On the fixed post of an outdoor slew drive, this piece keeps the front bearing in place against a 30 kN pull and closes the post's end to rain. Taking the post's end face as zero, the 45 mm bearing cone has its back 1 mm behind it, with a shim ring of 0.4 to 1.2 mm chosen to fill the space and set the preload; the post offers four M8 threads on a 26 mm circle, a reamed 10 mm socket 8 mm deep, and an O-ring in a groove of 41.5 mm outside diameter that needs a flat face over it. A wiper seal of 55 mm bore turns slowly round the retainer from 7 to 15 mm in front, and the panel frame's face lies at 16 mm; 3,000 drives a year take one each.

The retainer is a 55 mm disc with one flat back. Its middle sits hard on the post and covers the O-ring, while its rim bears on the shim. The screws can then be fully tight whatever preload the shim sets. A pull of 30 kN is 7.5 kN for each M8 screw, or 205 MPa.

The disc is 15 mm thick, so its edge serves as the whole seal track and its face stays 1 mm behind the frame. Counterbores 8 mm deep sink the heads flush and leave 7 mm of steel under them. A stub of 9.95 mm centres the disc in the socket, which keeps the track true to the turning seal.

It is turned from C45 bar, which makes disc and stub in one piece. The outer face is painted against rust. The track is ground smooth and stays bare; at this slow speed it needs no hardening. A slim 30° lead-in spares the lip on assembly.

The model, in build123d:

```python
"""Retainer."""

from math import radians, tan
from build123d import *

SPIGOT_PLAY = 0.05
SMALL_EDGE = 0.5
LEAD_IN = 1
LIP_LEAD = 1.5
LEAD_IN_ANGLE = 30
LEAD_IN_R, LIP_LEAD_R = (length * tan(radians(LEAD_IN_ANGLE)) for length in (LEAD_IN, LIP_LEAD))
POST_PCD = 26
POST_N = 4
POST_START = 0
POST_M = 8
CLEARANCE = {6: 6.6, 8: 9}
RETAINER_D = 55
COUNTERBORE_D = 14
RETAINER_T = 15
SOCKET_D = 10
STUB_L = 5


def turned(outline):
    """Revolves corners (radius, z) about the z axis; a third number rounds that corner."""
    with BuildPart() as body:
        with BuildSketch(Plane.XZ) as section:
            Polygon(*[corner[:2] for corner in outline], align=None)
            for r, z, radius in (corner for corner in outline if len(corner) == 3):
                fillet(section.vertices().sort_by_distance((r, z))[0], radius)
        revolve(axis=Axis.Z)
    return body.part


r, stub = RETAINER_D / 2, (SOCKET_D - SPIGOT_PLAY) / 2
with BuildPart() as retainer:
    add(turned([(0, RETAINER_T), (r - LIP_LEAD_R, RETAINER_T), (r, RETAINER_T - LIP_LEAD), (r, 0), (stub, 0),
                (stub, SMALL_EDGE - STUB_L), (stub - SMALL_EDGE, -STUB_L), (0, -STUB_L)]))
    with Locations((0, 0, RETAINER_T)), PolarLocations(POST_PCD / 2, POST_N, POST_START):
        CounterBoreHole(CLEARANCE[POST_M] / 2, COUNTERBORE_D / 2, POST_M)

result = retainer.part
```
